- Joins the two halves of a fan's plastic cover along the top seam, from inside. 30 a year.
- The cover's inner radius is about 510 mm across the seam; lengthwise it is straight.
- Datum: the foremost pair of screws. Five pairs of M8 × 16 at 0, 290, 580, 940 and 1,300 mm, each screw 22 mm from the seam. Washer and sleeve take up 8.2 mm of each.
- Screws go in from outside, where nobody can hold a nut. Torque 7 N·m. They are zinc-plated steel, set in threadlocker.
- Posts stand on the seam line, with their near faces at -44 and 1,342 mm.
- A steel rim passes 9 mm below the cover's inner face, at 525 to 537 mm.
- Wet; the halves come off for service.

With no hand inside, the strap itself has to be the nut. I make it a flat bar of 304, laser-cut, with ten tapped M8 holes. It is 5 mm thick: 7 N·m pulls with about 4.4 kN, which five millimetres of thread hold, and the screws pass right through it. Stainless keeps the strap's own threads from rusting. The zinc-plated screws would rust the faster against it, so their threadlocker must fill the threads and keep the spray out; it is renewed each time the halves come off.

Its width is 70 mm, so each row of screws lies 13 mm from an edge. The flat strap touches the curved cover only along its edges, and its middle hangs 35² / (2 × 510) = 1.2 mm lower. With its thickness that makes 6.2 mm of the 9 mm above the rim. A strap of 8 mm would leave no gap. The screws' ends reach 16 - 8.2 - 5 = 2.8 mm lower still, which uses up the 9 mm, but the nearest pair stands 43 mm behind the rim.

It runs 18 mm past the end screws, 1,336 mm in all, and stops well short of both posts. Rolling it to the cover's curve would cost a step and gain nothing.

The part in OpenSCAD (millimetres):

```openscad
// Seam strap. x runs to the rear, and its zero lies 975 behind the foremost pair of screws; z = 0 is the face toward the cover.

$fn = 96;

CRADLE_POSTS = [[-395, 105], [95, 105]];
SEAM_SCREWS = [-975, -685, CRADLE_POSTS[0][0], -35, 325];
SEAM_Y = 22;
STRAP_W = 70;
STRAP_T = 5;
STRAP_END = 18;

eps = 0.01;

// A box between the limits x, y and z.
module block(x, y, z) {
    translate([x[0], y[0], z[0]])
        cube([x[1] - x[0], y[1] - y[0], z[1] - z[0]]);
}

difference() {
    block([SEAM_SCREWS[0] - STRAP_END, SEAM_SCREWS[len(SEAM_SCREWS) - 1] + STRAP_END],
          [-STRAP_W / 2, STRAP_W / 2],
          [-STRAP_T, 0]);
    for (x = SEAM_SCREWS, s = [-1, 1])
        translate([x, s * SEAM_Y, -STRAP_T - eps])
            cylinder(h = STRAP_T + 2 * eps, d = 8);
}
```
